A frosted glass filter, 32 mm across and 1.3 mm thick, has to swing in and out of the light under a microscope's condenser. We need its holder. Datum: the optical axis and the underside of the condenser carrier, a ring of 25 mm radius.

The pivot is a 6.4 mm boss on the carrier, 25.5 mm from the axis, ending 5.3 mm below the datum and tapped M3. A fixed 4 mm post stands 23.55 mm from the axis, 45 degrees round from the pivot, and reaches 7.9 mm down; the holder should stop against it with the filter centred. The iris above comes down to 5 mm, and the lamp below can come up to 8.6 mm. Leave at least 28 mm of the filter clear. Pupils work it with a fingertip, and it must stay where it's put. We make 20,000 a year.

Between iris and lamp there are 3.6 mm. Hung under the boss, a flat holder 2.6 mm thick clears the iris by 0.3 mm and the lamp by 0.7 mm. I mould it in black ABS, in one piece with its pivot eye and tab.

The glass drops into a pocket 32.2 mm wide and 1.5 mm deep, so it lies just below the surface and can't touch the iris. A 29 mm opening leaves a ledge 1.6 mm wide and 1.1 mm thick under it. Gravity keeps it there, and it lifts out for cleaning.

The post's near side is 21.55 mm from the axis, so a rim of 21.5 mm radius meets it when the filter is centred. The tab is on the side away from the post and reaches 27 mm from the filter's centre, 2 mm past the carrier, where a fingertip finds it.

The eye has a 3.2 mm hole. An M3 screw with a locking patch holds it over a light wave washer, whose friction keeps the ring in place.

CAD program (CadQuery, mm):

```python
"""Filter ring. Origin: the pivot's axis, on the holder's top face, 5.3 below the carrier's underside; the optical axis is at x = 25.5."""

import cadquery as cq

FILTER_X = -25.5
FILTER_D, FILTER_T, TAB_R, TAB_ANGLE = 43, 2.6, 27, -45

ring = cq.Workplane("XY", origin=(-FILTER_X, 0, 0)).circle(FILTER_D / 2).extrude(-FILTER_T)

# finger tab
tab = (
    cq.Workplane("XY", origin=(-FILTER_X, 0, 0))
    .transformed(rotate=(0, 0, TAB_ANGLE))
    .center(TAB_R - 6, 0)
    .slot2D(12, 6)
    .extrude(-FILTER_T)
)

arm = cq.Workplane("XY").center(5, 0).rect(10, 7).extrude(-FILTER_T)

result = (
    cq.Workplane("XY")
    .circle(4)
    .extrude(-FILTER_T)
    .union(arm)
    .union(ring)
    .union(tab)
    .faces(">Z")
    .workplane(origin=(0, 0, 0))
    .hole(3.2)
    .faces(">Z")
    .workplane(origin=(-FILTER_X, 0, 0))
    .cboreHole(29, 32.2, 1.5)
)
```
